- Job: the fixed rail on which a duct crawler's leg carriage slides, round a turning blast tube.
- Datum: the floor of the front seat, on the body's axis.
- Front seat: 40 mm bore, 12 mm deep. A ball bearing of 37 mm outside diameter lies flush with its floor and must be kept from moving back.
- Rear seat: 40 mm bore, 8 mm deep, its floor 161 mm behind the datum.
- The blast tube inside is 28.6 mm in diameter and must not touch.
- Two plastic bushes of 40 mm bore, 47 mm between centres, slide on it over a 60 mm stroke.
- Worst load, with one leg hanging free: 1,200 N sideways and a tilting moment of 154 N m from the carriage.
- Some dust and grease; 20 a year.

The part has to be a straight, smooth rail with a hole for the blast tube, so it is a plain tube turned from 6061 and hard anodised.

The outside is 39.94 mm, which leaves 0.06 mm in the 40 mm bushes and seats. The 33 mm bore clears the blast tube by 2.2 mm all round. It is also smaller than the bearing's 37 mm outer ring, so the guide's front end holds the bearing in place without a further ring.

The wall of 3.5 mm gives a section modulus of about 3,340 mm³. The tilt and the side load together make at most 154 + 42 = 196 N m, or 59 MPa, well within 6061.

At 160.7 mm the tube is 0.3 mm shorter than the space between the floors, so it cannot hold the two end plates apart. Chamfers of 0.6 mm lead it into both seats.

A bare rail would not stay smooth: the tilt alone presses each bush on it with 154 / 0.047 = about 3,300 N, and dust caught in the plastic scores soft 6061. The hard anodising keeps the dust from scoring it, and is 0.03 mm thick. Half of that grows outward, so the outside is turned to 39.91 mm and ends at 39.94 mm.

The part in CadQuery (millimetres):

```python
"""Guide."""

import cadquery as cq

PLATE_Y = 203
GUIDE_D, GUIDE_BORE, GUIDE_Y, GUIDE_SEAT = 40, 33, 50, 8
GUIDE_L = PLATE_Y + GUIDE_SEAT - GUIDE_Y - 0.3


def tube_section(bore, d, length, edge=0.3):
    a, b = bore / 2, d / 2
    return [(a + edge, 0), (b - edge, 0), (b, edge), (b, length - edge), (b - edge, length), (a + edge, length), (a, length - edge), (a, edge)]


GUIDE = tube_section(GUIDE_BORE, GUIDE_D - 0.06, GUIDE_L, 0.6)  # finished size: turned to 39.91 outside, then hard anodised 0.03 thick

guide = cq.Workplane("XZ").polyline(GUIDE).close().revolve(360, (0, 0), (0, 1))

result = guide
```
